A robot vacuum's drive turns a vertical shaft that runs down through a swivelling turret to a bevel pinion. This note covers the shaft. Heights are in mm above the wheel axle.

- Bevel pinion: 2.46 bore, from 4.5 to 10.3. Its teeth push sideways with 15 N at height 6.7.
- Turret housing: 4.1 bore from 10.5 to 18.5, and wider above. Its face at 10.5 must not be clamped by the pinion.
- Turret collar: top at 27.8, bore over 4. It turns independently of the shaft.
- Driving gear: 2.46 bore, 3.5 long, sits just above the collar without touching it.
- Upper bearing: 2.7 bore from 37.3 to 41.

Torque is 0.02 N m in normal running and 0.1 N m when the robot is blocked, at about 130 rpm. Damp dust can reach the shaft. Both gears must come to their height without a gauge. We build 100,000 robots a year, with one shaft in each.

Torque and the narrow bores call for steel. At 0.1 N m the 2.5 mm ends see 16 x 100 / (π x 2.5³) = 33 MPa in torsion. The pinion's 15 N acts 3.6 mm from the lower shoulder and adds about 35 MPa in bending. Stainless 304 carries both easily and doesn't rust where damp dust gets in.

The shaft is 36.5 mm long. Its 4 mm middle runs from 10.3 to 27.9 mm, with a 2.5 mm end on each side. That suits turning from 4 mm bar on a sliding-head automatic, which copes with 100,000 a year, though about a third of the metal goes as chips. Heading from 4 mm wire would have to squeeze 61% off the section of both ends, which is too much for 304.

The two shoulders are the gauges. The pinion stops at 10.3 mm, 0.2 mm below the housing's face. The upper gear stops at 27.9 mm, 0.1 mm above the collar. The turret can therefore turn without being clamped between them. Small chamfers at the ends start the presses.

Smooth ends alone can't be trusted with the blocked torque. The 0.04 mm press puts about 17 MPa on the bore of the upper gear, which is nylon. With friction of 0.2 that holds 0.2 x 17 x π x 2.5² / 2 x 3.5 = 117 N mm when new, and about half of it once the nylon has relaxed, against 100 N mm. So the shaft has a straight knurl raised to 2.6 mm under each gear, from 6.5 to 9.8 mm and from 28.4 to 30.4 mm, rolled on the same automatic. The upper one's 20 ridges, 0.05 mm high, bear on 20 x 0.05 x 2 = 2 mm² of nylon. The relaxed press leaves them 42 N mm, which is 33 N at their radius, or 16 MPa; damp nylon yields at about 40 MPa. The pinion's bore and knurl are both longer. The rest of the upper end stays smooth for its bearing.

The model, in CadQuery:

```python
"""Spindle."""

import cadquery as cq

WALL = 1.5
LEAD_IN = 0.3
FLOOR_Z = -8
WELL_H = 27.5
HOUSING_H = 12.5
THRUST_BOSS_H = 0.5
BUSH_L = 11
WASHER = (8.4, 16, 1)  # bore, outside, thickness
COLLAR_H = 3
END_PLAY = 0.3
WHEEL_D = 33
SHAFT_D = 2.5
SHOULDER_D = 4
KNURL_D, KNURL_RIDGES = 2.6, 20
THRUST_GAP, FLOAT_GAP = 0.2, 0.1  # end play: between bevel pinion and turret housing, and between collar and upper gear
BEVEL_NOSE = 4.5
GEARBOX_H = 20.5
AXLE_Z = FLOOR_Z + WHEEL_D / 2
GEARBOX_Z = WELL_H
BUSH_Z = AXLE_Z + HOUSING_H + WASHER[2]
COLLAR_Z = BUSH_Z + BUSH_L + END_PLAY
SPINDLE_SHOULDERS = HOUSING_H - WALL - THRUST_BOSS_H - THRUST_GAP, COLLAR_Z + COLLAR_H + FLOAT_GAP - AXLE_Z  # above the axle
SPINDLE_STEPS = [(SHAFT_D, BEVEL_NOSE, SPINDLE_SHOULDERS[0]), (SHOULDER_D, *SPINDLE_SHOULDERS), (SHAFT_D, SPINDLE_SHOULDERS[1], GEARBOX_Z + GEARBOX_H + WALL - AXLE_Z)]  # diameter, from, to
KNURLS = [(BEVEL_NOSE + 2, SPINDLE_SHOULDERS[0] - 0.5), (SPINDLE_SHOULDERS[1] + 0.5, SPINDLE_SHOULDERS[1] + 2.5)]  # from, to; they carry the blocked torque into the gears


def turned(profile):
    """A profile of (r, z), revolved about z."""
    return cq.Workplane("XZ").polyline(profile).close().revolve(360, (0, 0, 0), (0, 1, 0))


def stepped(steps):
    """The profile of a shaft of (diameter, from, to), with a lead-in at each end."""
    corners = [(d / 2, z) for d, z0, z1 in steps for z in (z0, z1)]
    (r0, z0), (r1, z1) = corners[0], corners[-1]
    return [(0, z0), (r0 - LEAD_IN, z0), (r0, z0 + LEAD_IN), *corners[1:-1], (r1, z1 - LEAD_IN), (r1 - LEAD_IN, z1), (0, z1)]


def knurl(z0, z1):
    """A straight knurl: ridges of 90 degrees, raised on an end of the shaft."""
    height = (KNURL_D - SHAFT_D) / 2
    ridges = (
        cq.Sketch()
        .parray(SHAFT_D / 2, 0, 360, KNURL_RIDGES)
        .polygon([(-height, -2 * height), (height, 0), (-height, 2 * height), (-height, -2 * height)])
    )
    return cq.Workplane("XY", origin=(0, 0, z0)).placeSketch(ridges).extrude(z1 - z0)


spindle = turned(stepped(SPINDLE_STEPS))
for z0, z1 in KNURLS:
    spindle = spindle.union(knurl(z0, z1))

result = spindle
```
